This handle spans the top of a kettle and houses the levers that open its spout; positions are (x, z) in mm from the vessel's axis at the hob, with x to the rear. It is screwed to two tapped M3 brackets: a 15 by 16 saddle on the spout, whose boss faces up at (-71, 118.5), leaning 40° rearward, and a 14 wide, 16 high upright at (79, 104.7), screwed from behind and 40° below the horizontal; their span varies by 0.7 each way. Two 12 mm wide levers turn on 2.9 mm pins at (-55.5, 187.5) and (-77, 153.5), through 17° and 65°. A spring coiled round the lower pin, 9.9 mm across, closes that lever and rests one leg on the handle. A 28 mm knob reaches z = 154 on the axis, with 22 mm of finger room wanted above it; the load is 100 N upward at x = 15, the brackets may reach 130 °C, and 100,000 are made a year.

Heat at the feet rules out common thermoplastics, so I mould an arch in phenolic and paint it. The grip is about 23 mm wide and 27 mm deep, and its belly clears the knob by some 26 mm.

The levers sit in a channel about 12.6 mm wide, whose faces stop the upper one both ways and the lower one when open; shut, the lower one rests on the spout's mouth. Where the upper lever's slot goes right through, two cheeks of about 4 by 13 mm remain. The front foot takes 43 N, 51 mm away: 2,190 N·mm / 225 mm³ = 10 MPa, against 50 MPa or more for phenolic.

Each foot has a pocket that hides its bracket, with 4.5 mm of wall under the screw. The screw holes are slots with 0.7 mm of play each way: the front one takes up the span, and the rear one lets its foot come down on the vessel.

The mould parts on the middle plane, with slides for channel, pockets and screw seats. Grooves 4 mm wide core the grip and the rear leg, so that the thick sections cure. A cover 7 mm wide, glued into a rebate, closes the one in the grip.

The part in FreeCAD (millimetres):

```python
"""Handle."""

import FreeCAD as App
import Part
from FreeCAD import Vector
from math import cos, pi, radians, sin, sqrt, tan

SHOULDER_R = 95.5
SHOULDER_Z = 35
SPOUT_ANGLE, SPOUT_REACH, SPOUT_L = 40, 135, 41.5
MOUTH_R = 13.5
SPOUT_TAPER = 2.5
HANDLE_ROWS = [
    ((-80, 98), (-55.5, 98), 28, 2.4, 3),
    ((-82.5, 111), (-58.5, 111), 27, 2.4, 3),
    ((-83.5, 124), (-61.5, 124), 24, 2.6, 3.5),
    ((-83, 137), (-65, 137), 21.5, 3, 4),
    ((-83.5, 151), (-67.5, 151), 20.5, 4, 5),
    ((-85, 165), (-68.5, 163), 20.5, 3.5, 5),
    ((-80, 179), (-66, 173), 20.5, 3, 5),
    ((-70.5, 191), (-60, 181.5), 20.5, 2.8, 5),
    ((-57, 201), (-50, 188), 20.5, 2.8, 5),
    ((-40, 206.5), (-37, 191.5), 20.5, 2.8, 5),
    ((-20, 208.5), (-20, 192), 21, 2.8, 4),
    ((0, 207.5), (-3, 185), 22, 2.6, 3.2),
    ((20, 204.5), (14, 178), 23, 2.5, 2.6),
    ((39.5, 198.5), (31, 173), 23, 2.5, 2.4),
    ((58.5, 188.5), (48, 169.5), 22, 2.5, 2.4),
    ((75, 176), (63, 163.5), 20.5, 2.5, 2.4),
    ((87.5, 161.5), (75, 155), 19, 2.5, 2.5),
    ((94.5, 147), (82, 145), 18.5, 2.5, 2.5),
    ((96.5, 131), (80, 135.5), 19, 2.5, 2.5),
    ((93, 117), (75, 126), 20, 2.6, 2.6),
    ((86.5, 103.5), (68, 116), 22, 2.8, 2.8),
    ((78.5, 91.5), (60.5, 108), 24, 3, 3),
    ((71.5, 83), (54, 102), 25.5, 3, 3),
]
STEP = [(-66.3, 137), (-58, 137), (-58, 155), (-68.6, 155)]  # cut from the back of the front leg, above its foot
GROOVE, GROOVE_W = [(18, 199.5), (38, 194.5), (56, 185), (70, 173.5), (77, 163)], 4  # floor of the coring under the grip
REBATE_START = 17
REBATE = [(15, 182), (32, 177), (49, 173.5), (65, 167), (79, 157)]
COVER_W = 7
LEG_CORE = [(2.5, 30), (10.5, 39)]  # floor of the coring in the rear leg, from its bracket
SADDLE_EDGE, FOOT_GAP, FOOT_LIFT, SOLE_SLOPE = 9.5, 0.05, 2.4, 3  # the paint fills the gap under the feet
NOTCH = [(12.5, -40), (23, -40.5), (15, -37.5)]  # in the front foot's sole, across and along the spout
DRAFT, CORE_DRAFT = 1, 0.6
TRIGGER_PIN, CAP_PIN = (-55.5, 0, 187.5), (-77, 0, 153.5)
PIN_D = 2.9
PIN_L = 20
PIN_HEAD_D = 3.7
PIN_HEAD_H = 0.8
PIN_HOLE = 3
PIN_BOSS_D = 6.5
PIN_BOSS_W = 21
CHANNEL_W = 12.6
ROOF = [(-26.5, -22.5), (-24.5, -16), (-22, -10), (-13, 2), (0, 10.5), (0, 14.5)]  # its end face stops the trigger
SLOT_END = [(35.5, 18), (33, 22.5)]
WINDOW_FLOOR, SILL_X = -11, 5.5
HUB_R = 5
WIRE_D = 0.9
COIL_R = 4.5
BRACKET_T = 1.5
WELD_LEG = 0.45  # of the fillet seams
FRONT_SPOT, SADDLE_L, SADDLE_W, SADDLE_CORNER = 27, 15, 16, 4.5  # the front one is curved to the spout, so far behind the mouth
BOSS_H = 2.2
REAR_SPOT, LAND_R, LAND_SHIFT = 47, 11, 3.3  # the rear one lies on a flat in the shoulder, so many degrees from the top
BRACKET_W = 14
BRACKET_FOOT = 9
BRACKET_H = 16
BRACKET_BEND = 1.5
SCREW_H = 10.5
POCKET_PLAY = WELD_LEG + FOOT_GAP  # the pockets clear the seams
POCKET_L = 5
FOOT_WALL = 4.5
FOOT_HOLE = 3.4
COUNTERBORE_D = 8.4
RECESS_FRONT = 11
FOOT_PLAY = 0.7  # each way, in slots: the front one takes up the span between the brackets, the rear one lets its foot land
Y_AXIS, Z_AXIS = Vector(0, 1, 0), Vector(0, 0, 1)


def frame(x, z, axis=Y_AXIS, angle=0):
    return App.Placement(Vector(x, 0, z), App.Rotation(axis, angle))


SPOUT_AT = frame(0, SHOULDER_Z, Y_AXIS, SPOUT_ANGLE - 90) * frame(0, SPOUT_REACH)
FRONT_X = MOUTH_R + FRONT_SPOT * tan(radians(SPOUT_TAPER))
FRONT_AT = SPOUT_AT * frame(FRONT_X, -FRONT_SPOT, Y_AXIS, 90)
LAND_REACH = sqrt(SHOULDER_R**2 - LAND_R**2)
LAND_AT = frame(0, SHOULDER_Z, Y_AXIS, REAR_SPOT) * frame(0, LAND_REACH, Z_AXIS, 180)
REAR_AT = LAND_AT * frame(LAND_SHIFT, 0)
REAR_LEAN = REAR_SPOT - SPOUT_ANGLE
HEEL_X = -BRACKET_FOOT / 2 - BRACKET_BEND - BRACKET_T
REAR_POST = REAR_AT * frame(HEEL_X, 0, Y_AXIS, REAR_LEAN)
FRONT_SCREW = FRONT_AT * frame(0, BOSS_H + BRACKET_T + FOOT_WALL)
REAR_SCREW = REAR_POST * frame(-FOOT_WALL, SCREW_H, Y_AXIS, -90)


def way(angle, length=1):
    return Vector(length * cos(radians(angle)), length * sin(radians(angle)), 0)


GRIP_PULL, GRIP_REACH = 270 - SPOUT_ANGLE, 185
COVER_SEAT = [Vector(*GROOVE[0]) + way(GRIP_PULL - DRAFT, REBATE_START), *REBATE]


def placed(shape, place):
    shape.Placement = place * shape.Placement
    return shape


def polygon(points):
    return Part.Face(Part.makePolygon([*points, points[0]]))


def upright(outline, pin=(0, 0, 0), y=0):
    """A face parallel to the XZ plane, with its outline given from a pin."""
    return polygon([Vector(pin[0] + p[0], y, pin[2] + p[1]) for p in outline])


def polyhedron(rings):
    """A solid with plane sides from ring to ring."""
    faces = [polygon(rings[0]), polygon(rings[-1])]
    for lower, upper in zip(rings, rings[1:]):
        for k in range(len(lower)):
            faces.append(polygon([lower[k - 1], lower[k], upper[k], upper[k - 1]]))
    return Part.makeSolid(Part.makeShell(faces))


def rounded(centres, radius, z=0):
    """A wire around two or four arc centres, counterclockwise from the +x end."""
    turn = 360 / len(centres)
    arcs = [
        Part.makeCircle(radius, Vector(x, y, z), Z_AXIS, 90 + (k - 1) * turn, 90 + k * turn)
        for k, (x, y) in enumerate(centres)
    ]
    edges = []
    for arc, following in zip(arcs, arcs[1:] + arcs[:1]):
        edges += [arc, Part.makeLine(arc.Vertexes[-1].Point, following.Vertexes[0].Point)]
    return Part.Wire(edges)


def spout_cone(t, front, back):
    """The spout's outside, grown by t, between two distances behind the mouth."""
    r_front, r_back = (MOUTH_R + t + z * tan(radians(SPOUT_TAPER)) for z in (front, back))
    outline = [(0, -back), (-r_back, -back), (-r_front, -front), (0, -front)]
    return upright(outline).revolve(Vector(0, 0, 0), Z_AXIS, 360)


def spline(points, start, end):
    """A cubic spline through points at unit steps of its parameter, with these derivatives at its ends."""
    last = len(points) - 1
    first_pole, last_pole = points[0] + start * (1 / 3), points[last] - end * (1 / 3)
    rows, rest, share = [], first_pole, 0
    for k in range(1, last):
        before = 1 / 4 if k == 1 else 1 / 6
        after = 1 / 4 if k == last - 1 else 1 / 6
        pivot = 1 - before - after - before * share
        rest, share = (points[k] - rest * before) * (1 / pivot), after / pivot
        rows.append((rest, share))
    poles = [points[last], last_pole]
    for rest, share in reversed(rows):
        poles.append(rest - poles[-1] * share)
    poles = [points[0], first_pole, *poles[::-1]]
    curve = Part.BSplineCurve()
    curve.buildFromPolesMultsKnots(poles, [4] + [1] * (last - 1) + [4], [float(k) for k in range(last + 1)], False, 3)
    return curve.toShape()


def section(back, belly, width, full_back, full_belly):
    """A rounded section across the handle; both halves lean in from the parting plane."""
    back, belly = Vector(back[0], 0, back[1]), Vector(belly[0], 0, belly[1])
    middle, half, edges = (back + belly) * 0.5, (back - belly) * 0.5, []
    lean = tan(radians(2 * DRAFT))
    for side in (1, -1):
        points = []
        for k in range(13):
            c, s = cos(k * pi / 12), abs(sin(k * pi / 12))
            n = full_back if c > 0 else full_belly
            reach = (abs(c) ** n + s**n) ** (-1 / n)
            points.append(middle + half * (c * reach * (1 - lean * s * reach * width / 2 / half.Length)) + Vector(0, side * s * reach * width / 2, 0))
        start, end = [(Vector(0, w * side, 0) - half * (lean / half.Length)) * (points[1] - points[0]).Length for w in (1, -1)]
        edges.append(spline(points, start, end))
    return Part.Wire(edges)


def side_cut(outline):
    """A cut right across the handle, which widens from the parting plane to both sides."""
    corners = [Vector(x, 0, z) for x, z in outline]
    count, grow = len(corners), PIN_L * tan(radians(DRAFT))
    normals = [Y_AXIS.cross(corners[k] - corners[k - 1]).normalize() for k in range(count)]
    wide = []
    for k in range(count):
        a, b = normals[k], normals[(k + 1) % count]
        wide.append(corners[k] + (a + b) * (grow / (1 + a.dot(b))))
    return polyhedron([[p - Y_AXIS * PIN_L for p in wide], corners, [p + Y_AXIS * PIN_L for p in wide]])


def turned(outline, pin):
    """A solid of revolution about a pin's axis, from radii and distances along it."""
    centre = Vector(*pin)
    return polygon([centre + Vector(r, y, 0) for r, y in outline]).revolve(centre, Y_AXIS, 360)


def arch():
    """The handle's outer form, before its feet are fitted and its channel is cored."""
    r, end = PIN_BOSS_D / 2, PIN_BOSS_W / 2
    r_end = r - end * tan(radians(DRAFT))
    boss = turned([(0, -end), (r_end, -end), (r, 0), (r_end, end), (0, end)], TRIGGER_PIN)
    form = Part.makeLoft([section(*row) for row in HANDLE_ROWS], True, False, False, 8)
    return form.fuse(boss).removeSplitter().cut(side_cut(STEP)).cut(placed(side_cut(NOTCH), SPOUT_AT))


def slot(outline, pin, angle, width, start):
    """A core with that outline about a pin, which widens toward angle from start on."""
    length = 150
    near, far = width / 2, width / 2 + length * tan(radians(CORE_DRAFT))
    along = Vector(cos(radians(angle)), 0, sin(radians(angle)))
    normal = Vector(sin(radians(angle)), 0, -cos(radians(angle)))
    origin = Vector(*pin) - normal * 200
    corners = [(-near, start), (near, start), (far, start + length), (-far, start + length)]
    wedge = polygon([origin + Y_AXIS * y + along * d for y, d in corners]).extrude(normal * 400)
    core = upright(outline, pin, width).extrude(Vector(0, -2 * width, 0))
    return core.common(wedge)


def channel(reach=60):
    """The room for the trigger's tail under the roof, open toward the inside of the arch."""
    ends = [Vector(*ROOF[-1]) + way(-SPOUT_ANGLE, reach), Vector(*ROOF[0]) + way(-DRAFT - SPOUT_ANGLE, reach)]
    return slot([*ROOF, *ends][::-1], TRIGGER_PIN, -SPOUT_ANGLE, CHANNEL_W, -12)


def trigger_slot(reach=60):
    """The room for the trigger's rear end, right through the handle."""
    front, out = Vector(*ROOF[-1]), 180 - SPOUT_ANGLE
    outline = [
        front + way(out + DRAFT, reach),
        front,
        front + way(-SPOUT_ANGLE, reach),
        Vector(*SLOT_END[0]) + way(-DRAFT - SPOUT_ANGLE, 45),
        *SLOT_END,
        Vector(*SLOT_END[1]) + way(out - DRAFT, reach + 20),
    ]
    return slot(outline, TRIGGER_PIN, out, CHANNEL_W - 0.4, -65)


def under_grip(floor, reach=60):
    """The outline of a core that comes up to that floor from below the grip."""
    first, last = Vector(floor[0][0], floor[0][1], 0), Vector(floor[-1][0], floor[-1][1], 0)
    return [first + way(GRIP_PULL - DRAFT, reach), last + way(GRIP_PULL + DRAFT, reach), *floor[::-1]]


def groove():
    """The coring that keeps the grip's walls thin enough to cure, and the rebate for its cover."""
    coring = slot(under_grip(GROOVE), (0, 0, 0), GRIP_PULL, GROOVE_W, -GRIP_REACH)
    return coring.fuse(slot(under_grip(COVER_SEAT), (0, 0, 0), GRIP_PULL, COVER_W, -GRIP_REACH))


def leg_core():
    """The coring in the rear leg, from the bracket's upright."""
    (x0, _), (x1, depth) = LEG_CORE
    lean = depth * tan(radians(CORE_DRAFT))
    return slot([(x0 - lean, -5), (x1 + lean, -5), *LEG_CORE[::-1]], (0, 0, 0), -90, GROOVE_W, -depth)


def window(reach=35):
    """The room for the cap's hub, open to the front, with a sill at the back for the spring."""
    sill, top = -COIL_R - WIRE_D / 2, Vector(*TRIGGER_PIN[::2]) + Vector(*ROOF[0]) - Vector(*CAP_PIN[::2])
    rear = top + way(-DRAFT - SPOUT_ANGLE, (top.y - sill) / sin(radians(DRAFT + SPOUT_ANGLE)))
    floor = Vector(-HUB_R - SILL_X, WINDOW_FLOOR, 0)
    outline = [floor + way(180 + DRAFT - SPOUT_ANGLE, reach), floor, (SILL_X, WINDOW_FLOOR), (SILL_X, sill), rear, top + way(180 - DRAFT - SPOUT_ANGLE, reach)]
    return slot(outline, CAP_PIN, 180 - SPOUT_ANGLE, CHANNEL_W, -15)


def front_pocket():
    """The room for the front bracket, whose boss bears on its ceiling, and the screw's slot."""
    ceiling, depth = BOSS_H + BRACKET_T, 12
    length, width, corner = SADDLE_L + 2 * FOOT_PLAY, SADDLE_W + 2 * POCKET_PLAY, SADDLE_CORNER + POCKET_PLAY
    grow = depth * tan(radians(CORE_DRAFT))
    x, y = length / 2 - corner, width / 2 - corner
    centres = [(x, y), (-x, y), (-x, -y), (x, -y)]
    room = Part.makeLoft([rounded(centres, corner + grow, ceiling - depth), rounded(centres, corner, ceiling)], True)
    screw_slot = Part.Face(rounded([(FOOT_PLAY, 0), (-FOOT_PLAY, 0)], FOOT_HOLE / 2, ceiling)).extrude(Vector(0, 0, FOOT_WALL))
    return room.fuse(screw_slot)


def screw_recess(reach=14):
    """The seat of the front screw, in its frame; it is open to the back of the leg, and cores the foot."""
    return slot([(-RECESS_FRONT, 0), (reach, 0), (reach, reach), (-COUNTERBORE_D / 2, reach)], (0, 0, 0), 0, COUNTERBORE_D, -RECESS_FRONT)


def rear_pocket():
    """The room for the rear bracket, from its upright, which the screw draws onto the first wall."""
    foot_l, foot_h, top = BRACKET_FOOT + BRACKET_BEND + BRACKET_T + POCKET_PLAY, 2 * BRACKET_T + POCKET_PLAY, BRACKET_H + 2 * POCKET_PLAY
    side, rooms = BRACKET_W / 2 + POCKET_PLAY, []
    for length, height in ((POCKET_L, top), (foot_l, foot_h)):
        grow = (height + 5) * tan(radians(CORE_DRAFT))
        rings = [
            [Vector(-g, -side - g, z), Vector(length + g, -side - g, z), Vector(length + g, side + g, z), Vector(-g, side + g, z)]
            for g, z in ((grow, -5), (0, height))
        ]
        rooms.append(polyhedron(rings))
    return rooms[0].fuse(rooms[1])


def screw_hole(reach=25):
    """Counterbore and slot for the rear screw, in its frame."""
    grow = reach * tan(radians(CORE_DRAFT))
    centres = [(FOOT_PLAY, 0), (-FOOT_PLAY, 0)]
    counterbore = Part.makeLoft([rounded(centres, COUNTERBORE_D / 2), rounded(centres, COUNTERBORE_D / 2 + grow, reach)], True)
    return counterbore.fuse(Part.Face(rounded(centres, FOOT_HOLE / 2)).extrude(Vector(0, 0, -FOOT_WALL - 0.5)))


def saddle():
    """What the front foot leaves free over the spout and its flange, in the spout's frame."""
    sole, top = -SPOUT_L + FOOT_LIFT, FRONT_X + BOSS_H + BRACKET_T + FOOT_WALL
    outline = [(-30, -55), (top, -55), (top, sole - (top - SADDLE_EDGE) * tan(radians(SOLE_SLOPE))), (SADDLE_EDGE, sole), (SADDLE_EDGE, -5), (-30, -5)]
    room = upright(outline, y=20).extrude(Vector(0, -40, 0))
    return room.fuse(spout_cone(FOOT_GAP, 5, 55))


def shoulder():
    """What the rear foot leaves free over the body."""
    body = Part.makeSphere(SHOULDER_R + FOOT_GAP, Vector(0, 0, SHOULDER_Z), Vector(0, -1, 0))
    return body.common(placed(Part.makeBox(46, 28, 260, Vector(-23, -14, -130)), REAR_POST))


def pin_hole(pin):
    """Countersunk at both ends, for the rivet's head and its flare."""
    head, end = PIN_HEAD_D / 2, PIN_L / 2
    half = [(PIN_HOLE / 2, end - PIN_HEAD_H * (PIN_HEAD_D - PIN_HOLE) / (PIN_HEAD_D - PIN_D)), (head, end), (head, PIN_L), (0, PIN_L)]
    return turned([*half, *((r, -y) for r, y in half[::-1])], pin)


def make_handle():
    handle = arch()
    handle = handle.cut(placed(saddle(), SPOUT_AT)).cut(shoulder()).cut(placed(leg_core(), REAR_POST))
    for core in (channel(), trigger_slot(), window(), groove(), pin_hole(TRIGGER_PIN), pin_hole(CAP_PIN)):
        handle = handle.cut(core)
    for core, place in ((front_pocket(), FRONT_AT), (screw_recess(), FRONT_SCREW), (rear_pocket(), REAR_POST), (screw_hole(), REAR_SCREW)):
        handle = handle.cut(placed(core, place))
    return handle.removeSplitter()


result = make_handle()
Part.show(result)
```
